Bumper brackets are screwed to the front wall of a sealed robot body, which is washed down and must keep water out. Each screw needs a strong thread behind the wall.

- The wall is 3 mm 5052 aluminium, with a 5.5 mm hole at each screw.
- The screw is M5 × 16. It passes a 4 mm bracket and the wall, so 9 mm of it reaches past the wall's inner face.
- Pull on one screw: up to 3.1 kN, when the bumper's end catches a post.
- No water may pass along the thread, even with the screw out.
- The nearest neighbour, a large gland nut, stays at least 15 mm from the screw's axis as it is turned.
- Four to a robot, 40 a year.

A thread in the 3 mm wall would be too short, and a through nut would leak, so the thread goes into a closed-ended boss welded round its edge to the wall. It is turned from 6061-T6 bar, which welds to 5052.

The boss is 14 mm across and 20 mm long. Its M5 thread runs 13 mm deep, 4 mm beyond the screw's tip, and the drill point leaves 2.7 mm of solid end. The thread is cut after welding, through the wall, so heat cannot distort it and it lines up with the hole.

At 3.1 kN, taking half the thread's cylinder as metal, the shear is 3,100 / (π × 5 × 9 / 2) = 44 MPa. That leaves room for the softening that welding brings. The 7 mm radius stays well inside the 15 mm available.

The model, in CadQuery:

```python
"""Blind boss."""

import cadquery as cq

LEAD_IN = 0.5
BLIND_D, BLIND_L, BLIND_THREAD, BLIND_DRILL = 14, 20, 13, 16  # welded bosses for the M5 screws, which keep the wall tight


def turned(*points):
    """A round piece, revolved from the (radius, z) points of its half section."""
    return cq.Workplane("XZ").polyline(points).close().revolve(360, (0, 0), (0, 1))


rim, c = BLIND_D / 2, LEAD_IN
boss = turned(
    (2.5, 0),
    (rim - c, 0),
    (rim, c),
    (rim, BLIND_L),
    (0, BLIND_L),
    (0, BLIND_DRILL + 1.3),
    (2.1, BLIND_DRILL),
    (2.1, BLIND_THREAD),
    (2.5, BLIND_THREAD),
)

result = boss
```
